- Job: close the rear of a robot's hip roll drive, carry the drive's rear pivot, and tie the drum to the leg block below it.
- Datum: the drum's rear face and axis; distances run rearward.
- Drum: 121 mm outside, bore 106, eight M4 threads on a 113 circle, the lowest two 22.5 degrees either side of straight down. In the bore, the rim of the driver's mounting plate ends 3 mm short of the face. The driver and cables need 8 mm of room behind the face.
- Pivot bearing: 25 mm bore, 7 wide, from 13 to 20 mm. Its arm fills the space from 13 mm back.
- Leg block: rear face flush with the datum, 70 wide, from 63 to 82 mm below the axis, M6 threads at 27 mm each side and 73 below. Its round flange starts 81.8 mm below the axis and juts out 14 mm behind the datum.
- A 6.4 mm cable enters along the axis to the driver. A second one leaves the driver downward into the block, by a 12 mm groove from 63 to 77 mm below the axis.
- Loads: half of 180 N m about the axis; up to 3.5 kN across the pivot.
- Four a year.

Lid, pivot and leg are one milling in 7075, so the spigot's is the only joint between the pivot and the drum. A 2.5 mm spigot centres it in the 106 bore. At 3 mm, its end would touch the rim of the driver's mounting plate, which could keep the lid off the drum's face; at 2.5 mm it clears the rim by 0.5 mm.

The lid is 11 mm thick and hollowed to a 3 mm floor, which gives the cables their 8 mm. The M4 heads sink into slots 4.5 mm deep and stay clear of the arm.

The journal is 25 mm with an 18 mm bore, so the cable enters through the pivot itself. At 3.5 kN and a 3.5 mm lever, its root sees about 11 MPa in bending, and 15 MPa of mean shear over its 236 mm². The 3 mm floor round it is the weaker place, and has to be load-tested. A 28 mm shoulder, 2 mm high, meets only the bearing's inner ring.

The leg is 6 mm thick and lies flat on the block. Its two M6 screws are countersunk: the cones locate the plate, so it cannot slip under the roll torque. A 12 mm slot leads the second cable down. At 81.8 mm, the leg's foot would touch the block's flange, with no gap for tolerances: it ends at 81.5 mm, 0.3 mm clear, so that only the spigot and the cones set the plate's height.

The part in FreeCAD (millimetres):

```python
"""Roll rear plate. The drum's axis is z and its rear face lies at z = -87; rearward is -z, and down is +y."""

import math
import FreeCAD as App
import Part
from FreeCAD import Vector

YAW_FACE = 92
LEAD_IN = 0.4
SLIP = 0.04
CLEAR = {3: 3.4, 4: 4.5, 5: 5.5, 6: 6.6, 8: 9}


def polar(radius, angle, centre=(0, 0)):
    return (centre[0] + radius * math.cos(math.radians(angle)), centre[1] + radius * math.sin(math.radians(angle)))


def circle_of(d, count, start=0, centre=(0, 0)):
    return [polar(d / 2, start + k * 360 / count, centre) for k in range(count)]


def both(x, y):
    return [(x, y), (-x, y)]


RIM_SCREWS = circle_of(113, 8, 22.5)
MAIN_D = 106
DRUM_D = 121
Z_DRUM_END = -87
SPIGOT_H = 2.5  # 0.5 short of the rim of the driver's mounting plate
LID_T, LID_ROOM_D, LID_FLOOR, LID_SINK = 11, 98, 3, 4.5  # the lid: thickness, room's diameter, floor, depth of the slots for the screw heads
Z_LID = Z_DRUM_END - LID_T
CABLE_WAY = 12
TRUNNION_D = 25
TRUNNION_W = 7
BASE_T = 10.2
BASE_HALF = 35
BASE_TOP = 63
LEG_GAP = 0.3  # between the leg's foot and the block's flange
LEG_SCREWS, LEG_T = both(27, 73), 6  # countersunk, so that the plate can't slip


def outline(circles):
    """Arcs round the circles, joined by their common tangents."""
    circles = [(Vector(x, y, 0), r) for x, y, r in circles]
    pairs = list(zip(circles, circles[1:] + circles[:1]))
    normals = [math.degrees(math.atan2((b - a).y, (b - a).x) - math.acos((ra - rb) / (b - a).Length)) for (a, ra), (b, rb) in pairs]
    edges = []
    for k, ((a, ra), (b, rb)) in enumerate(pairs):
        sweep_angle = (normals[k] - normals[k - 1]) % 360
        arc = [a + Vector(*polar(ra, normals[k - 1] + sweep_angle * t), 0) for t in (0, 0.5, 1)]
        edges.append(Part.Arc(*arc).toShape())
        edges.append(Part.LineSegment(arc[2], b + Vector(*polar(rb, normals[k]), 0)).toShape())
    return Part.Face(Part.Wire(edges))


def slot(a, b, width):
    return outline([(*a, width / 2), (*b, width / 2)])


def pad(face, start, end):
    """Extrudes a face between two heights."""
    return face.translated(Vector(0, 0, min(start, end))).extrude(Vector(0, 0, abs(end - start)))


def disc(d, start, end):
    return Part.makeCylinder(d / 2, abs(end - start), Vector(0, 0, min(start, end)))


def holes(places, z, d, depth, lead_in=0):
    """Holes that go up from a rearward face at height z."""
    tools = []
    for x, y in places:
        tools.append(Part.makeCylinder(d / 2, depth, Vector(x, y, z)))
        if lead_in:
            tools.append(Part.makeCone(d / 2 + lead_in, d / 2 - 0.1, lead_in + 0.1, Vector(x, y, z)))
    return tools


def countersunk(places, z, m, depth):
    return holes(places, z, CLEAR[m], depth, lead_in=(2.24 * m - CLEAR[m]) / 2)


def leg_plate_outline(d):
    """The drum's end, with the leg that reaches down over the leg block."""
    foot = YAW_FACE - BASE_T - LEG_GAP
    return outline([(0, 0, d / 2), (BASE_HALF - 2, foot - 2, 2), (2 - BASE_HALF, foot - 2, 2)])


plate = pad(leg_plate_outline(DRUM_D), Z_DRUM_END, Z_DRUM_END - LEG_T)

# The lid's spigot, room and screw holes
spigot_d = MAIN_D - 2 * SLIP
z_spigot = Z_DRUM_END + SPIGOT_H
z_trunnion = Z_LID - 2 - TRUNNION_W
plate = plate.multiFuse([
    disc(DRUM_D - 1, Z_DRUM_END, Z_LID),
    disc(spigot_d, Z_DRUM_END, z_spigot - LEAD_IN),
    Part.makeCone(spigot_d / 2, spigot_d / 2 - LEAD_IN, LEAD_IN, Vector(0, 0, z_spigot - LEAD_IN)),
    disc(28, Z_LID, Z_LID - 2),
    disc(TRUNNION_D, Z_LID - 2, z_trunnion + LEAD_IN),
    Part.makeCone(TRUNNION_D / 2 - LEAD_IN, TRUNNION_D / 2, LEAD_IN, Vector(0, 0, z_trunnion)),
]).removeSplitter()

cuts = [disc(LID_ROOM_D, z_spigot, Z_LID + LID_FLOOR)]
cuts += holes(RIM_SCREWS, Z_LID, CLEAR[4], LID_T)
for x, y in RIM_SCREWS:
    cuts.append(pad(slot((x, y), (1.1 * x, 1.1 * y), 10.4), Z_LID, Z_LID + LID_SINK))
cuts += holes([(0, 0)], z_trunnion, 18, 20, 1)
cuts += countersunk(LEG_SCREWS, Z_DRUM_END - LEG_T, 6, LEG_T)
cuts.append(pad(slot((0, 40), (0, BASE_TOP + 8), CABLE_WAY), z_spigot, Z_LID + LID_FLOOR))
for tool in cuts:
    plate = plate.cut(tool)

result = plate.removeSplitter()
Part.show(result)
```
